On top of a control box in a cleanroom sits a small emergency stop button. A sleeve or elbow must not set it off, but anyone must see it and be able to press it at once. Design a guard for it.

- The button has a 16 mm threaded neck through the box's top. Its collar, 20 across and 14 high, clamps whatever lies between it and the sheet; up to 5 mm can be spared there.
- The red head is 19 across. It spans 18 to 28 above the collar's seat and sinks 4 when pressed, with 20 N.
- It latches down and is freed by twisting with finger and thumb.
- An upright and the box's edge lie 22 from the button's axis.
- The guard is wiped with alcohol, at 15 to 35 °C.
- 300 a year.

A guard usually hides what it protects, so this one is clear: a polycarbonate cup, turned, milled and polished. For 300 a year a mould isn't worth its cost.

The cup's floor is 2 thick with a 16.2 hole, and is clamped under the button's collar. It needs no screws of its own. The button now sits 2 higher, with its head's top at 30. The rim stands at 26, level with the pressed head, since an emergency stop must yield to a palm. A rim at 36 would keep elbows off, but the palm too: it would come to rest 6 above the head, which must then sink another 4.

The bore is 24, which leaves 2.5 round the head. With 2 mm walls the outside is 28, 8 clear of the upright and the box's edge.

A closed ring would keep finger and thumb from the latched head. Two opposite gaps, 18 wide and 6 deep, cut the rim down to 20. The pressed head still reaches 26, so 6 mm of it can be gripped and twisted. The gaps' lower corners have a radius of 3, since sharp ones invite cracks in polycarbonate. Resistance to alcohol is to be tested.

So low a rim wards off only knocks from the side. No rim stops an elbow from above and lets a palm through, so the button's place must keep elbows off. The box's designer is asked to move the button under the bar that joins the uprights: 75 behind the box's front edge, and halfway between the box's middle and its green lamp. The bar runs 169 above the box's top. That leaves a hand 139 over the head, but no elbow can come straight down on it. The guard fits there unchanged. Until the button moves, an elbow that comes down on it still sets it off.

The model, in FreeCAD:

```python
"""Stop guard."""

import FreeCAD as App
import Part
from FreeCAD import Vector

GUARD_D, GUARD_H, GUARD_WALL = 28, 26, 2  # the rim is level with the pressed head, so that a palm can press it
GUARD_GAP, GUARD_GAP_DEEP, GUARD_GAP_R = 18, 6, 3  # for finger and thumb, to twist the button free
STOP_HOLE = 16.2  # IEC 60947-5-1

guard = Part.makeCylinder(GUARD_D / 2, GUARD_H)
guard = guard.cut(Part.makeCylinder(GUARD_D / 2 - GUARD_WALL, GUARD_H - GUARD_WALL, Vector(0, 0, GUARD_WALL)))
guard = guard.cut(Part.makeCylinder(STOP_HOLE / 2, GUARD_H))
rim = [e for e in guard.Edges if e.CenterOfMass.z > GUARD_H - 0.01]
guard = guard.makeChamfer(0.4, rim)

gap = Part.makeBox(
    GUARD_GAP, 2 * GUARD_D, 2 * GUARD_GAP_DEEP,
    Vector(-GUARD_GAP / 2, -GUARD_D, GUARD_H - GUARD_GAP_DEEP),
)
corners = [e for e in gap.Edges if abs(e.Length - 2 * GUARD_D) < 0.01]
gap = gap.makeFillet(GUARD_GAP_R, corners)
guard = guard.cut(gap)

result = guard
Part.show(result)
```
